- Carries the lower ends of two lifting screws on one side of a machine's bed; on the left side also the lift motor's plate.
- Fits between a front and a rear post, 40 x 40 steel, 1290 apart.
- Measured from the front post, the screw bearings stand on its top face at 155 and 835, the motor plate at 495. Each has two M8 screws, 71 apart along the member, put in from above.
- The M8 threads are in steel strips, 22 x 100 x 8, supplied separately. They must be held fast right beneath the seats.
- A 40 x 40 post stands on it near the rear, and a drawer runner joins its inner face.
- Worst load: the lift jams and the motor puts 1.9 kN on the screw at 835.
- 600 a year, indoors.

The jam is the case to size for. 1.9 kN at 835 on a span of 1290 gives 560 Nm of bending. I choose 40 x 40 box tube in S235 with a 4 mm wall: about 124 MPa where a 10 mm hole weakens the top. It is also 1.6 times as stiff as the same tube with a 2 mm wall, which keeps the screws upright.

Inside, the flat between the corner radii is 24 wide, so the 22 mm strips slide in from the end and lie flush. At each station there are two 9 mm holes for the M8 screws and one of 10 between them, through which the strip is plug-welded.

Tube is sawn to 1290 and drilled in a jig, through the top wall only. Both sides get all three stations; the right one leaves its middle holes unused, and there is one part to stock.

CAD program (FreeCAD, mm):

```python
"""Screw bearer. It runs back along Z from the front post at z = 0; its drilled top face looks toward +X."""

import FreeCAD as App
import Part
from FreeCAD import Vector

TUBE = 40
BEARER_WALL = 4
FRAME_FRONT = 25
FRAME_REAR = 1395
INNER_DEPTH = FRAME_REAR - FRAME_FRONT - 2 * TUBE
BED_FRONT = 73
BED_REAR = 1047
BED_Y = (BED_FRONT + BED_REAR) / 2
SCREW_Y = (220, 900)
FLANGE_HOLES = 71
CLEAR = {3: 3.4, 4: 4.5, 5: 5.5, 6: 6.6, 8: 9}
X = Vector(1, 0, 0)
SIDES = (1, -1)


def slab(size, length, radius):
    """Rectangle with round corners, extruded along Z from z = 0."""
    box = Part.makeBox(size[0], size[1], length, Vector(-size[0] / 2, -size[1] / 2, 0))
    return box.makeFillet(radius, [e for e in box.Edges if e.BoundBox.ZLength > length / 2])


def rods(points, way, d, length):
    return [Part.makeCylinder(d / 2, length, Vector(*p), way) for p in points]


def box_tube(size, wall, length):
    """Tube along Z from z = 0."""
    outer = slab(size, length, 2 * wall)
    return outer.cut(slab((size[0] - 2 * wall, size[1] - 2 * wall), length, wall))


strips = (*SCREW_Y, BED_Y)

start = FRAME_FRONT + TUBE
part = box_tube((TUBE, TUBE), BEARER_WALL, INNER_DEPTH)
holes = rods([(TUBE / 2, 0, y + s * FLANGE_HOLES / 2 - start) for y in strips for s in SIDES], -X, CLEAR[8], BEARER_WALL)
holes += rods([(TUBE / 2, 0, y - start) for y in strips], -X, 10, BEARER_WALL)

result = part.cut(holes)
Part.show(result)
```
